We need the rod between a sliding rack and the rocker that closes the ring finger of a hand exoskeleton. Take the rack's pin as origin, x toward the rocker's pin, z along the pins.

The rocker's pin is at x 33.7, and its mid-plane is 5 mm lower in z than the rack's. At the rack, a printed 3 mm pin crosses a slot 4.5 mm wide and 7.2 mm high. At the rocker there is a tongue 4 mm thick on a 3 mm acetal pin, which takes 9.5 mm between head and clip. The rocker's arm is 6 mm wide and folds to 48 degrees from the rod when the finger is closed.

The rack pushes and pulls with 18 N at stall, and the rod leans up to 23 degrees from its travel. Twelve a year, dry indoor use.

Leaning 23 degrees, the rod carries 18/cos 23° = 19.6 N. The rack end is an eye 6.4 mm across and 4 mm thick, which leaves 0.25 mm on each side in the slot. The rocker end is a fork with two 2.5 mm cheeks, 9.5 mm over all to suit the pin.

When the finger closes, the rocker's arm reaches about 6.4 mm back from the pin into the fork, so the slot is 9 mm deep. The 5 mm offset is taken up in a slanting shank of 5 by 4 mm. It runs up to 1.9 mm off the line of force, which gives about 5 MPa with the direct load.

At this number I print it solid in PLA, on its edge, so that the layers run along both cheeks. The bores are then drilled: 3.2 mm for the printed pin, 3.1 mm for the acetal one.

The model, in CadQuery:

```python
"""Ring pushrod.

The rack's pin is at x = 0. z = 0 is the rocker's mid-plane, so the middle of the rack's eye, the brief's origin, lies at z = 5.
"""

import cadquery as cq

BORE_D = 3.1
EYE_D = 6.4
ROD_BORE_D, BORE_LEAD = 3.2, 0.3  # for the printed pins in the racks; the chamfer at each mouth of a bore
TONGUE = 2  # half the thickness of a link in the middle layer
NARROW = (2.25, 4.75)  # inner and outer face of a cheek beside a tongue
BAR_W, BAR_R, FORK_R = 5, 1.7, 1.5
LEAD_IN = 0.4


def bar(sections, radius):
    """A ruled loft along x through rounded rectangles, each given as (x, z, width, height)."""
    outlines = [
        cq.Sketch().rect(width, height).vertices().fillet(radius).reset().moved(cq.Location(cq.Vector(0, z, x)))
        for x, z, width, height in sections
    ]
    return cq.Workplane("YZ").placeSketch(*outlines).loft(ruled=True)


def disc(low, high):
    """A round plate between two heights, with chamfered edges."""
    return (
        cq.Workplane("XY", origin=(0, 0, low))
        .circle(EYE_D / 2)
        .extrude(high - low)
        .faces("|Z")
        .edges()
        .chamfer(LEAD_IN)
    )


def fork(faces, depth, shoulder):
    """Two rounded cheeks round a pin at the origin; their stem lies toward -x."""
    inner, outer = faces
    stem = bar(
        [
            (-depth - shoulder, 0, BAR_W - 0.6, 2 * (TONGUE - 0.3)),
            (-depth - 1, 0, BAR_W + 0.2, 2 * outer),
            (0, 0, BAR_W + 0.2, 2 * outer),
        ],
        FORK_R,
    )
    slot = cq.Workplane("XY").box(2 * depth, 2 * EYE_D, 2 * inner).edges("|Y").fillet(1)
    cheek = disc(inner, outer)
    return stem.cut(slot).union(cheek).union(cheek.mirror("XY"))


length, jog = 33.683, 5  # between the two pins along x, and between their mid-planes along z
depth, shoulder = 9, 3.5

rod = (
    bar(
        [
            (x, z, BAR_W, 2 * TONGUE)
            for x, z in ((0, jog), (4.5, jog), (length - depth - shoulder, 0), (length - depth - 1, 0))
        ],
        BAR_R,
    )
    .union(disc(jog - TONGUE, jog + TONGUE))
    .union(fork(NARROW, depth, shoulder).translate((length, 0, 0)))
)

# the pivot bores, with a chamfer at every mouth
for x, d in ((0, ROD_BORE_D), (length, BORE_D)):
    rod = rod.cut(cq.Workplane("XY", origin=(x, 0, 0)).cylinder(40, d / 2))
    rod = (
        rod.edges("%CIRCLE")
        .filter(lambda e: abs(2 * e.radius() - d) < 0.01)
        .chamfer(BORE_LEAD)
    )

result = rod
```
